- After a breaker closes, up to 59 J remain in its turning crank. This finger passes them from the crank's edge to an oil damper.
- Datum: the finger's pivot, a 15 mm stud standing out of a frame plate; x right, z up, y outward from the plate.
- The crank's axis lies at (31, 47). Its web is 10 mm thick, y 0.2 to 10.2, and its edge will be shaped to suit the finger.
- The damper stands upright with its 12 mm button centred at x 45, y 13.5. The button's top is at z -8 in the datum position.
- The finger swings 18 degrees, about 15 up and 3 down from there, and moves the button some 14 mm.
- Under the finger's neck an M8 nut stands on the plate, centred at (17.5, -12.9) and 15 mm across its corners. It reaches y 6.8, its stud y 9.5.
- The crank's pin has a collar 26 mm across, from y 10.2 to 28.8, which passes over the finger. In the datum position its centre is at (34.5, 22.2).
- Force up to 5 kN, sliding under grease, 10,000 times.
- A thin bush may line the pivot.
- 1,000 a year.

Crank and damper do not lie in one plane: the web's middle is at y 5.2, the button's at 13.5. The finger is 20 mm thick, so that it covers both, and its long bush resists the tilting that this 8.3 mm offset causes.

Seen from the side, the force should pass straight through. The upper face is a crown of 20 mm radius centred at x 47, almost above the heel at x 45. The 5 kN then squeezes the end of the finger and hardly bends it. The neck to the pivot mainly holds the sideways part of the push, and can be slender. It has to be: with the finger 3 degrees down, it clears the nut by only 1.4 mm. The crown clears the crank pin's collar by 2.5 mm.

The heel is round, 5.5 mm in radius, so that it rolls and slides on the flat button as the finger swings. The pivot's eye is 25 mm across, bored 17 mm for a bush with 1 mm wall.

Sliding under such a load needs a hard skin on a tough core: case-hardened 16MnCr5. The outline is milled from a block, with crown and bore in one set-up, and the bore is ground last.

The model, in FreeCAD:

```python
"""Damper finger. The crank's web slides on its greased crown; its heel stands on the closing damper.

The origin is on the pivot's axis, x right. Here y is up, the brief's z; z runs from the outer face, at the brief's y 20.2, back toward the plate.
"""

import math
import FreeCAD as App
import Part
from FreeCAD import Vector


def polar(radius, angle):
    return Vector(radius * math.cos(math.radians(angle)), radius * math.sin(math.radians(angle)), 0)


def heading(way):
    return math.degrees(math.atan2(way.y, way.x))


def acos(ratio):
    return math.degrees(math.acos(ratio))


O = Vector(0, 0, 0)
FINGER_BUSH_D = 17
FINGER_T = 20
FINGER_NECK, FINGER_KNEE, FINGER_HEEL, FINGER_HEEL_R, FINGER_CROWN, FINGER_CROWN_R = Vector(12, 2, 0), Vector(32, -2, 0), Vector(45, -2.5, 0), 5.5, Vector(47, -11, 0), 20
EYE_R, NECK_R, KNEE_R = 12.5, 4, 3


def tangents(a, ra, b, rb):
    """Directions from the centres to the upper and lower tangents of two round eyes."""
    way, spread = heading(b - a), acos((ra - rb) / (b - a).Length)
    return way + spread, way - spread


def crossing(centre, radius, angle1, angle2):
    """Where two tangents of one round eye cross."""
    return centre + polar(radius / math.cos(math.radians((angle1 - angle2) / 2)), (angle1 + angle2) / 2)


def corners(solid, *points):
    """The upright edges that stand on the given points."""
    middles = [p + Vector(0, 0, FINGER_T / 2) for p in points]
    return [e for e in solid.Edges if any((e.CenterOfMass - m).Length < 0.01 for m in middles)]


up1, low1 = tangents(O, EYE_R, FINGER_NECK, NECK_R)
up2, low2 = tangents(FINGER_NECK, NECK_R, FINGER_KNEE, KNEE_R)

# Upper side, from the eye to the crown's tip
eye_top = polar(EYE_R, up1)
neck_top = crossing(FINGER_NECK, NECK_R, up1, up2)
normal, along = polar(1, up2), polar(1, up2 - 90)
height = (FINGER_NECK - FINGER_CROWN).dot(normal) + NECK_R
crown_foot = FINGER_CROWN + normal * height - along * math.sqrt(FINGER_CROWN_R**2 - height**2)
end_x = FINGER_HEEL.x + FINGER_HEEL_R
crown_tip = Vector(end_x, FINGER_CROWN.y + math.sqrt(FINGER_CROWN_R**2 - (end_x - FINGER_CROWN.x)**2), 0)

# Lower side, from the heel back to the eye
heel_end = Vector(end_x, FINGER_HEEL.y, 0)
under_y = FINGER_KNEE.y - KNEE_R
heel_foot = Vector(FINGER_HEEL.x - math.sqrt(FINGER_HEEL_R**2 - (under_y - FINGER_HEEL.y)**2), under_y, 0)
knee1 = Vector(FINGER_KNEE.x, under_y, 0)
knee2 = FINGER_KNEE + polar(KNEE_R, low2)
neck_bottom = crossing(FINGER_NECK, NECK_R, low1, low2)
eye_bottom = polar(EYE_R, low1)

outline = [
    Part.LineSegment(eye_top, neck_top),
    Part.LineSegment(neck_top, crown_foot),
    Part.Arc(crown_foot, FINGER_CROWN + Vector(0, FINGER_CROWN_R, 0), crown_tip),
    Part.LineSegment(crown_tip, heel_end),
    Part.Arc(heel_end, FINGER_HEEL - Vector(0, FINGER_HEEL_R, 0), heel_foot),
    Part.LineSegment(heel_foot, knee1),
    Part.Arc(knee1, FINGER_KNEE + polar(KNEE_R, (low2 - 90) / 2), knee2),
    Part.LineSegment(knee2, neck_bottom),
    Part.LineSegment(neck_bottom, eye_bottom),
    Part.Arc(eye_bottom, polar(EYE_R, heading(FINGER_NECK) + 180), eye_top),
]
flat = Part.Face(Part.Wire([g.toShape() for g in outline]))
finger = flat.extrude(Vector(0, 0, FINGER_T))

finger = finger.makeFillet(2, corners(finger, crown_tip))
# Rounds the inside corners
finger = finger.makeFillet(5, corners(finger, crown_foot, heel_foot, neck_bottom))
finger = finger.makeFillet(8, corners(finger, neck_top))
finger = finger.cut(Part.makeCylinder(FINGER_BUSH_D / 2, FINGER_T, O))

result = finger
Part.show(result)
```
